Each of two corners of a mobile robot has a safety laser scanner that hangs out past the edge of a steel shelf. This part holds it. 240 a year.

Datum: shelf top, at the scanner's flat back; y runs inward over the shelf.
- Scanner: 0.67 kg, centre of gravity 40 mm outward of its back. Two M5 threads in the back, 36 mm apart, at height 26.
- The shelf's edge is at y 33. It has two M5 threads, 36 mm apart, at y 60.
- A cover with a 3 mm flange slides along the shelf past the scanner. Its notch is 72 mm wide and must clear this part.
- Under the scanner's weight, the beam may tilt by no more than 10 mm at 5 m.

Scanner back and shelf stand at right angles, so one bend in 3 mm S235 joins them. The blank is laser cut, tumbled and zinc plated.

The cover's notch limits the width: at 60 mm the bracket leaves 6 mm on each side as the flange passes. The foot is 75 mm long, for it bridges 33 mm of air before it meets the shelf, then runs on to the screws at 60. The upright leg is 38 mm high, 12 mm above its holes. All four holes are 5.5 mm.

Stiffness matters more than strength here. The scanner's weight makes about 0.26 N·m at its back and 0.48 N·m at the shelf's edge. Adding up the bending of leg and foot gives a tilt near 0.0008, so the beam drops about 4 mm at 5 m.

CAD program (CadQuery, mm):

```python
"""Scanner bracket."""

import cadquery as cq

CLEAR = {3: 3.4, 4: 4.5, 5: 5.5, 6: 6.6, 8: 9, 10: 11, 12: 13.5}
WAIST_Z = 218  # top of the shelf, above the floor
SCANNER_Z = 224
SCANNER_BRACKET, SCANNER_SCREW_X, SCANNER_SCREW_UP, SCANNER_FOOT = (75, 60, 38, 3), 18, 20, 60
SIDES = (-1, 1)

foot, width, rise, t = SCANNER_BRACKET

# bent sheet: inner radius t, outer radius 2 t
bracket = (
    cq.Workplane("YZ")
    .polyline([(0, rise), (0, 0), (foot, 0), (foot, t), (t, t), (t, rise)])
    .close()
    .extrude(width / 2, both=True)
    .edges(cq.selectors.NearestToPointSelector((0, t, t)))
    .fillet(t)
    .edges("<Y and <Z")
    .fillet(2 * t)
)

# screw holes in the foot
foot_holes = (
    cq.Workplane("XY")
    .pushPoints([(s * SCANNER_SCREW_X, SCANNER_FOOT) for s in SIDES])
    .circle(CLEAR[5] / 2)
    .extrude(t)
)

# screw holes in the upright
upright_holes = (
    cq.Workplane("XZ")
    .pushPoints([(s * SCANNER_SCREW_X, SCANNER_Z - WAIST_Z + SCANNER_SCREW_UP) for s in SIDES])
    .circle(CLEAR[5] / 2)
    .extrude(-t)
)

result = bracket.cut(foot_holes).cut(upright_holes)
```
